- Needed: 600 a year, two in each air shower booth.
- When a door is flung wide open, the closer on its face strikes the thin front sheet of the cabinet beside it. This part backs the sheet so that it does not dent.
- Datum: the inner face of the steel strip inside the door jamb; heights from the room floor.
- It can bear on that strip at 0, and on the edge of the side panel's flange at 288.5. The strip ends at height 2005, and lies 8.5 to 28.5 behind the sheet. Both are stainless and weldable. The front sheet's flat back lies between them.
- Blow: up to 2.6 kN, square to the sheet, at 165 from the datum and heights 1975 to 2001.
- Room: heights 1950 to 2015, and 60 deep behind the sheet. Cables run beyond.
- Dry inside, but the cabinet is passivated as a whole after welding.

This is a short beam on two supports with one load near its middle. A channel suits it: the back lies flat on the sheet and spreads the blow, and the legs give depth.

I fold it from 3 mm 304, which welds to its neighbours and is passivated with them. The back is 50 high, from 1960 to 2010, and covers the whole strike zone. The legs are 30 deep, and the length is 288.5, from support to support.

The moment is 2600 x 165 x 124 / 288.5 = 184 N m. The section modulus at the leg tips is about 1,300 mm³ after the bend radii, so the stress is about 140 MPa, well below yield.

The channel has no holes. It is welded at both ends and to the sheet, so no screw shows outside.

At the height given above, the upper leg lies at 2007 to 2010 and passes 2 over a jamb strip that ends at 2005, so only the lower leg could be welded to such a strip. I therefore ask the jamb strip's designer to make it 5 longer, to end at 2010: both legs then meet it. The jamb has room up to 2015, and the door's stile, which holds the same strip, up to 2010.5. Setting the beam 5 lower instead won't do: the bends take 7 at each edge of the back, so its flat would end at 1998, short of the strike zone's top at 2001. Where it is, the flat runs from 1967 to 2003. The beam is drawn for the longer strip, and is to be welded in only with that one.

CAD program (FreeCAD, mm):

```python
"""Stop beam.

The origin is at the middle of its length and height, on the face that lies on the sheet.
x runs from the jamb strip, whose face is at x = -144.25, toward the side panel; y runs down, and z into the cabinet.
"""

import math

import FreeCAD as App
import Part
from FreeCAD import Vector

CAB_W = 325
T = 1.5  # sheet
SIDE = CAB_W / 2
FLANGE = 30
BEAM_T = 3
BEAM_R = 4
BACKING_T = 5
STOP_BEAM = (50, 30)
STOP_BEAM_X = (T + BACKING_T - SIDE, SIDE - FLANGE)  # from the jamb strip to the side panel's flange


def length(span):
    return span[1] - span[0]


def bent_line(width, bottom, top, r):
    """The edges of a U with round corners, from its top left end to its top right end."""
    x = width / 2
    m = r * (1 - math.sqrt(0.5))
    return [
        Part.LineSegment(Vector(-x, top, 0), Vector(-x, bottom + r, 0)).toShape(),
        Part.Arc(Vector(-x, bottom + r, 0), Vector(-x + m, bottom + m, 0), Vector(-x + r, bottom, 0)).toShape(),
        Part.LineSegment(Vector(-x + r, bottom, 0), Vector(x - r, bottom, 0)).toShape(),
        Part.Arc(Vector(x - r, bottom, 0), Vector(x - m, bottom + m, 0), Vector(x, bottom + r, 0)).toShape(),
        Part.LineSegment(Vector(x, bottom + r, 0), Vector(x, top, 0)).toShape(),
    ]


def channel(width, height, t, r):
    """A U section with its back on y = 0."""
    outer = bent_line(width, 0, height, r + t)
    inner = bent_line(width - 2 * t, t, height, r)
    x = width / 2
    right = Part.LineSegment(Vector(x, height, 0), Vector(x - t, height, 0)).toShape()
    left = Part.LineSegment(Vector(-x + t, height, 0), Vector(-x, height, 0)).toShape()
    return Part.Face(Part.Wire([*outer, right, *inner[::-1], left]))


section = channel(*STOP_BEAM, BEAM_T, BEAM_R)
# x of the section runs along Y, and y along Z
section.Placement = App.Placement(Vector(-length(STOP_BEAM_X) / 2, 0, 0), App.Rotation(Vector(1, 1, 1), 120))

result = section.extrude(Vector(length(STOP_BEAM_X), 0, 0))
Part.show(result)
```
